The rear eye of a balancing cylinder turns on a fixed pin that stands out from a robot's column. This piece closes the pin's free end, so that the eye cannot come off. 500 are needed a year.
- The pin is 50 mm across. Its end has two M10 threads, 13 mm either side of the centre.
- A loose spacer ring, 50 × 60 mm, lies between this piece and the bearing, and ends 0.5 mm short of the pin's end.
- Allow 2 kN of side force through that ring.
- The eye's flat side, 114 mm across, lies 8.5 mm behind. Shield all of it from knocks and splashes.
- Keep clear of the lock nut on the eye's stem, which swings with the eye. The nut's axis runs 39.5 mm behind the pin's end. Its near face lies 57 mm from the pin's axis and is 73 mm across; 3 mm further on, the nut has its full 80 mm.

A flat disc does both jobs. Screwed hard against the pin's end, it leaves the spacer its 0.5 mm of play, so the bearing is never clamped.

The eye's flat side sets the diameter: 118 mm covers its 114 mm with 2 mm over all round. I cut it by laser from 8 mm S235, with two 11 mm holes 26 mm apart.

The edge toward the eye has a chamfer of 3 mm at 45°, which keeps it off the lock nut. The disc reaches 59 mm from the pin's axis, 2 mm past the nut's near face, and a square edge would clear the nut's cone by only 0.4 mm. The spacer's 0.5 mm of play and the screws' 0.5 mm in their holes would turn that into an overlap of 0.3 mm. With the chamfer, over 1.5 mm is left even then, and the disc still covers the flat side.

The side force bends the disc about the line through its screws. Half of the 2 kN acts about 17.5 mm from that line, on a section 8 mm thick and, at the chamfered face, 90 mm wide: 17,500 / 960 = 18 N/mm². A thinner disc would also carry it, but this one hangs in the open, where it gets knocked. Paint is enough against splashes, and the disc needs no machining but that chamfer.

CAD program (FreeCAD, mm):

```python
"""End plate."""

import FreeCAD as App
import Part
from FreeCAD import Vector

CLEARANCE = {3: 3.4, 4: 4.5, 5: 5.5, 6: 6.6, 8: 9, 10: 11, 12: 13.5, 16: 17.5, 24: 25}
END_PLATE = 118
END_PLATE_THICKNESS = 8
END_PLATE_CHAMFER = 3  # toward the eye, clear of its lock nut
PIN_SCREWS = 26

piece = Part.makeCylinder(END_PLATE / 2, END_PLATE_THICKNESS)
rim = [e for e in piece.Edges if e.BoundBox.ZMax < 0.01]  # the rim on z = 0, which lies on the pin
piece = piece.makeChamfer(END_PLATE_CHAMFER, rim)

for y in (PIN_SCREWS / 2, -PIN_SCREWS / 2):
    piece = piece.cut(Part.makeCylinder(CLEARANCE[10] / 2, END_PLATE_THICKNESS + 2, Vector(0, y, -1)))

result = piece
Part.show(result)
```
